The left control surface of a small flying wing is made in two lengths; this is the inner one, which the servo drives. Measure x outward along the hinge pin from the wing root.

It fills x = 2 to 142.4 and reaches back 74 mm from the pin at its inner end and 80 mm at its outer end. The pin is 1.2 mm steel. The wing has a round hollow of 6.1 mm radius about the pin, and the surface swings 35° each way in it. A bush, 3.6 mm across and 5 mm long with the running fit for the pin, goes into each end.

At x = 74 a horn is glued in from below. It is a 2 mm plate with two tenons, 4.5 to 11.5 and 15 to 22 mm behind the pin, which reach 2 mm past mid-thickness. It can bring 0.18 N m. The outer length is glued on at x = 142.5; its wall is 0.9 mm there. From 5.8 mm behind the pin forward it is cut away up to x = 147.8, for a lug on the wing that carries the pin; the lug's near face is at x = 142.85. 100 a year.

The servo has to turn this piece, so it should be light but stiff in twist. A closed shell does that: 0.5 mm PLA skins on 45° webs, with a thin spar just ahead of the pin. It prints standing on its closed inner end, which is 0.9 mm thick.

The nose has a radius of 5.4 mm about the pin, so its 0.7 mm gap to the wing stays the same at every angle. Between the bushes the bore is 1.5 mm, clear of the 1.2 mm pin; only the bushes bear on it, and they set the play. Their seats have conical floors that lead the pin on during assembly.

The horn's torque enters at one place, so a solid block from skin to skin surrounds the two slots. At the outer end the skin thickens to 0.9 mm, and a tab on each skin, 12 mm wide, reaches 4 mm into the next length. The trailing edge is 0.8 mm thick.

CAD program (build123d, mm):

```python
"""Left inner elevon. It is built as the right one and mirrored, so outward from the wing root is -X here. The pin lies on the X axis, Y points to the underside and Z forward."""

import math
from bisect import bisect
from functools import cache
from build123d import *

GLUE = 0.1  # bond line
ROOT, MIDDLE_JOINT, TIP_JOINT, TIP = 72, 237, 383, 503
LEADING = [(ROOT, 262), (84, 256), (106, 251), (165, 249), (MIDDLE_JOINT, 244), (320, 231), (TIP_JOINT, 208), (444, 163), (480, 119), (497, 70), (TIP, 34)]  # station, z
TRAILING = [(ROOT, 33), (110, 33), (170, 29), (208, 24), (258, 26), (325, 21), (TIP_JOINT, 9)]
TIP_TRAILING = [(TIP_JOINT, 9), (412, 16), (446, 18), (490, 14), (499, 15), (TIP, 23)]
THICKNESS = [(ROOT, 20, -1), (110, 19, -1), (MIDDLE_JOINT, 18, 1), (TIP_JOINT, 14.5, 4), (460, 10, 3), (495, 5.5, 1), (TIP, 1.8, 0)]  # station, thickness, droop of the nose
CAMBER, REFLEX, STRAIGHT_FROM = 0.011, 0.009, 0.56  # shares of the chord
EDGE = 0.8  # thickness of every trailing edge
SKIN = 0.5
WEB = 0.5
WEB_PITCH = 66
END_RIB = 0.9
COLLAR, COLLAR_L, COLLAR_RAMP = 0.9, 3, 1.5  # at each open end the skin is so thick, which stiffens its edge and widens the glue face
TAB_LENGTH, TAB_WIDTH, TAB_THICK = 4, 12, 0.9  # the short overlap at each joint
LEAD_IN = 0.5  # at the mouth of each bore
HINGE_Z, HINGE_SWEEP = 107, 1
ELEVON_START = 2
ELEVON_SPLIT = 142.5
ELEVON_R = 5.4
ELEVON_TAB_Z = -24
HINGE_BORE, BUSH_D, BUSH_L = 1.5, 3.6, 5  # a bush in each end of the inner segment takes the pushrod's force without play
BUSH_ENDS = ((ELEVON_START, 1), (ELEVON_SPLIT - GLUE, -1))  # where each bush goes in, and which way
ARM_X = 75
Z_BEND = 2.7
HORN_THICK, HORN_TENONS, HORN_DEPTH = 2, ((-4.5, -11.5), (-15, -22)), 2  # the tenons reach past the elevon's middle
CONNECTOR_HOLE = 2.5
HORN_X = ARM_X + Z_BEND - CONNECTOR_HOLE - 0.1 - HORN_THICK / 2


def read(rows, x):
    """The row at x, on curves that pass through the given rows and never overshoot them."""
    k = min(max(bisect([r[0] for r in rows], x) - 1, 0), len(rows) - 2)
    step = lambda i: rows[i + 1][0] - rows[i][0]

    def slope(i, c):
        a = min(max(i - 1, 0), len(rows) - 3)
        p, q = ((rows[j + 1][c] - rows[j][c]) / step(j) for j in (a, a + 1))
        if i == a + 1:
            u, v = 2 * step(i) + step(a), step(i) + 2 * step(a)
            return (u + v) * p * q / (u * q + v * p) if p * q > 0 else 0
        near, far, share = (p, q, step(a)) if i == 0 else (q, p, step(a + 1))
        end = near + (near - far) * share / (step(a) + step(a + 1))
        return end if end * near > 0 else 0

    h, t = step(k), (x - rows[k][0]) / step(k)
    out = [(1 + 2 * t) * (1 - t) ** 2 * rows[k][c] + t * (1 - t) ** 2 * h * slope(k, c) + t * t * (3 - 2 * t) * rows[k + 1][c] + t * t * (t - 1) * h * slope(k + 1, c) for c in range(1, len(rows[0]))]
    return out if len(out) > 1 else out[0]


def steps(a, b, count):
    return [a + (b - a) * k / count for k in range(count + 1)]


def curve(points, closed=False):
    return Edge.make_spline([Vector(p) for p in points], periodic=closed, parameters=list(range(len(points) + closed)))


def lofted(sections):
    with BuildPart() as body:
        loft(sections)
    return body.part


def block(x, y, z):
    """A box between two values on each axis."""
    return Solid.make_box(*(abs(b - a) for a, b in (x, y, z)), Plane((min(x), min(y), min(z))))


def barrel(d, start, end):
    way = Vector(end) - Vector(start)
    return Solid.make_cylinder(d / 2, way.length, Plane(start, z_dir=way))


def lead_in(d, mouth, way):
    """The 45 degree chamfer at the mouth of a bore that runs in that way."""
    return Solid.make_cone(d / 2 + 2 * LEAD_IN, d / 2 - LEAD_IN / 2, 2.5 * LEAD_IN, Plane(Vector(mouth) - Vector(way) * LEAD_IN, z_dir=way))


@cache
def wing_row(u):
    """Nose z, tail z, thickness, droop and share of the camber at a station."""
    return read(LEADING, u), read(TRAILING if u <= TIP_JOINT else TIP_TRAILING, u), *read(THICKNESS, u), 1


def airfoil(row, z):
    """Mean line and half thickness of a section at height z."""
    nose, tail, thick, droop, cambered = row
    chord = nose - tail
    f = min(max((nose - z) / chord, 0), 1)
    fore, aft = max(1 - f / STRAIGHT_FROM, 0), max(f - STRAIGHT_FROM, 0) / (1 - STRAIGHT_FROM)
    mean = droop * fore**2 - cambered * chord * (CAMBER * 6.75 * (1 - fore) * fore**2 + REFLEX * aft**2)
    return mean, 1.5 * thick * math.sqrt(f) * (1 - f) * (1 - 0.45 * f) + EDGE / 2 * f


def lattice(node, x, z):
    """Webs between the limits x and z. They cross at 45 degrees, so that they print without support."""
    with BuildSketch() as webs:
        for angle in (45, -45):
            with Locations([(node[0], node[1] + k * WEB_PITCH) for k in range(-6, 7)]):
                Rectangle(640, WEB, rotation=angle)
        with Locations((sum(x) / 2, sum(z) / 2)):
            Rectangle(x[1] - x[0], z[1] - z[0], mode=Mode.INTERSECT)
    with BuildPart() as slabs:
        extrude(Plane.XZ * webs.sketch, amount=18, both=True)
    return slabs.part


def collar(section_at, x, way):
    """The thicker skin at a shell's open end, from which the shell goes on that way; a ramp leads back to the skin."""
    inner, end = x + way * COLLAR_L, x + way * (COLLAR_L + COLLAR_RAMP)
    with BuildPart() as band:
        add(block((x - 2 * way, end), (-20, 20), (-120, 280)))
        loft([section_at(x - 2 * way, COLLAR), section_at(inner, COLLAR), section_at(end, SKIN - 0.2)], ruled=True, mode=Mode.SUBTRACT)
    return band.part


def filler(x, z, half):
    """A block from skin to skin. The face toward the root is hollowed at 45 degrees, so that it prints without support."""
    with BuildPart() as body:
        with BuildSketch(Plane.XY.offset(z[0])):
            Polygon((x[1], -half), (x[1], half), (x[0] - half, half), (x[0], 0), (x[0] - half, -half), align=None)
        extrude(amount=z[1] - z[0])
    return body.part


def cells(room, ribs):
    """What stays hollow of a room with ribs in it; crumbs are printed solid."""
    return [s for s in room.cut(*ribs).solids() if s.volume > 25]


def tab_plane(point_at, x, z, side):
    """On a skin at a joint: x runs across the joint, y into the piece."""
    along = point_at(x + TAB_LENGTH, z, side) - point_at(x, z, side)
    chordwise = point_at(x, z + TAB_WIDTH / 2, side) - point_at(x, z - TAB_WIDTH / 2, side)
    return Plane(point_at(x, z, side), x_dir=along, z_dir=along.cross(along.cross(chordwise) * side))


def joint_tabs(point_at, x, heights):
    """Tabs that grow from the inside of both skins and enter the next panel's collar."""
    near, far = COLLAR + GLUE, COLLAR + GLUE + TAB_THICK
    with BuildPart() as tabs:
        with BuildSketch(*[tab_plane(point_at, x, z, side) for z in heights for side in (-1, 1)]):
            Polygon((-7, SKIN / 2), (-1, SKIN / 2), (0, near), (TAB_LENGTH - 1, near), (TAB_LENGTH, near + 0.3), (TAB_LENGTH, far), (-2, far), align=None)
        extrude(amount=TAB_WIDTH / 2, both=True)
    return tabs.solids()


def elevon_chord(x):
    return HINGE_Z - x * math.tan(math.radians(HINGE_SWEEP)) - wing_row(min(ROOT + x - 1, TIP_JOINT))[1]


def elevon_point(x, z, side):
    """On the elevon's upper (-1) or lower (1) surface, z behind the pin."""
    t, row = -z / elevon_chord(x), wing_row(min(ROOT + x, TIP_JOINT))
    return Vector(x, airfoil(row, row[1])[0] * t * t + side * (ELEVON_R * (1 - t) + EDGE / 2 * t), z)


def elevon_section(x, wall=0):
    tail = -elevon_chord(x) * (1 - wall / ELEVON_R)
    upper, lower = ([elevon_point(x, z, side) - Vector(0, side * wall, 0) for z in steps(0, tail, 2)] for side in (-1, 1))
    nose = Edge.make_three_point_arc(lower[0], (x, 0, ELEVON_R - wall), upper[0])
    return Face(Wire([nose, curve(upper), Edge.make_line(upper[-1], lower[-1]), curve(lower[::-1])]))


def bush_seat(x, way, wall=0):
    """The seat of a hinge bush, whose conical floor leads the pin on; with a wall, the boss round it."""
    r, deep = BUSH_D / 2 + GLUE + wall, BUSH_L + wall / 2
    with BuildPart() as seat:
        with BuildSketch():
            Polygon(*[(x + way * u, v) for u, v in ((-2, 0), (deep + r - 0.5, 0), (deep + r - 0.5, 0.5), (deep, r), (-2, r))][::way], align=None)
        revolve(axis=Axis.X)
    return seat.part


def elevon_segment(start, end, room_from, room_to, solid):
    webs = lattice((ELEVON_SPLIT, -52), (start - 3, end + 3), (-100, 0))
    spar = block((start - 3, end + 3), (-9, 9), (0.3, 0.3 + WEB))
    tube = barrel(HINGE_BORE + 1.3, (start - 3, 0, 0), (end + 3, 0, 0))
    room = lofted([elevon_section(x, SKIN) for x in steps(room_from, room_to, 8)])
    with BuildPart() as segment:
        loft([elevon_section(x) for x in steps(start, end, 8)])
        add(cells(room, [webs, spar, tube, *solid]), mode=Mode.SUBTRACT)
        add(barrel(HINGE_BORE, (start - 1, 0, 0), (end + 1, 0, 0)), mode=Mode.SUBTRACT)
    return segment.part


@cache
def make_right_inner_elevon():
    horn_block = filler((HORN_X - 1.9, HORN_X + 2.2), (HORN_TENONS[1][1] - 1.5, 0.5), 7)
    slot_wall = block((ELEVON_SPLIT - END_RIB, ELEVON_SPLIT + 3), (-9, 9), (-8, 9))
    with BuildPart() as elevon:
        add(elevon_segment(ELEVON_START, ELEVON_SPLIT - GLUE, ELEVON_START + END_RIB, ELEVON_SPLIT + 1, [horn_block, slot_wall, collar(elevon_section, ELEVON_SPLIT, -1), *[bush_seat(*end, 0.6) for end in BUSH_ENDS]]))
        for x, way in BUSH_ENDS:
            add(bush_seat(x, way), mode=Mode.SUBTRACT)
            add(lead_in(BUSH_D + 2 * GLUE, (x, 0, 0), (way, 0, 0)), mode=Mode.SUBTRACT)
        add([block((HORN_X - HORN_THICK / 2 - 0.15, HORN_X + HORN_THICK / 2 + 0.15), (-HORN_DEPTH - GLUE, 9), (fore + GLUE, aft - GLUE)) for fore, aft in HORN_TENONS], mode=Mode.SUBTRACT)
        add(joint_tabs(elevon_point, ELEVON_SPLIT, [ELEVON_TAB_Z]))
    return elevon.part


piece = make_right_inner_elevon()

with BuildPart() as left:
    mirror(piece, about=Plane.YZ)

result = left.part
```
